- Spacer between the two 3 mm deck plates of a walking robot's body.
- Six per robot, six a year.
- Datum: lower end face. The upper plate rests 76 mm above it.
- Both plates have 5.5 mm holes on the post's axis and are held by M5 x 12 screws from outside.
- Leg blocks 75.8 mm high must still slide between the plates with every post tight, so the 76 mm may vary by only a few hundredths.
- Load: mainly the clamping of its own screws; at most 120 N upright from a leg.
- Dry indoor use.

Only 0.2 mm separates the leg blocks from the plates, so length is the one size that matters here. I hold each end face within 0.04 mm by facing both ends of a plain bright bar, 76 mm long.

The bar is 10 mm across. That leaves 2.5 mm of wall round an M5 thread and a seat wider than the plate's 5.5 mm hole.

An M5 x 12 screw passes 3 mm of plate and enters 9 mm. The threads are 11.5 mm deep in 14 mm core holes, so the screw clamps before it bottoms. 6061-T6 is strong enough for that thread length and comes as bright bar, so the outside needs no turning beyond small end chamfers.

The model, in FreeCAD:

```python
"""Body post, along z. z = 0 is the middle of its length; the lower end face lies at z = -38."""

import math
import FreeCAD as App
import Part
from FreeCAD import Vector

LEAD = 0.4  # chamfer round the outside of each end
TAP_DRILL = {3: 2.5, 4: 3.3, 5: 4.2}
THREAD_DEPTH = {3: 8.5, 4: 9.5, 5: 11.5}
DRILL_DEPTH = {3: 10.5, 4: 12, 5: 14}
DRILL_POINT = 140
BODY_LOW, BODY_HIGH = 453, 529  # inner faces of the two plates
BODY_GAP = BODY_HIGH - BODY_LOW
POST_D = 10


def tapped(shape, places, d):
    """Blind threads, each in its deeper core hole."""
    r = TAP_DRILL[d] / 2
    point = r / math.tan(math.radians(DRILL_POINT / 2))
    for at, out in places:
        inward = -out
        thread_hole = Part.makeCylinder(d / 2, THREAD_DEPTH[d], at, inward)
        core_hole = Part.makeCylinder(r, DRILL_DEPTH[d], at, inward)
        tip = Part.makeCone(r, 0, point, at + inward * DRILL_DEPTH[d], inward)
        shape = shape.cut(thread_hole).cut(core_hole).cut(tip)
    return shape.removeSplitter()


thread = 5

part = Part.makeCylinder(POST_D / 2, BODY_GAP, Vector(0, 0, -BODY_GAP / 2))
part = part.makeChamfer(LEAD, [e for e in part.Edges if isinstance(e.Curve, Part.Circle)])
part = tapped(
    part,
    [
        (Vector(0, 0, BODY_GAP / 2), Vector(0, 0, 1)),
        (Vector(0, 0, -BODY_GAP / 2), Vector(0, 0, -1)),
    ],
    thread,
)

result = part
Part.show(result)
```
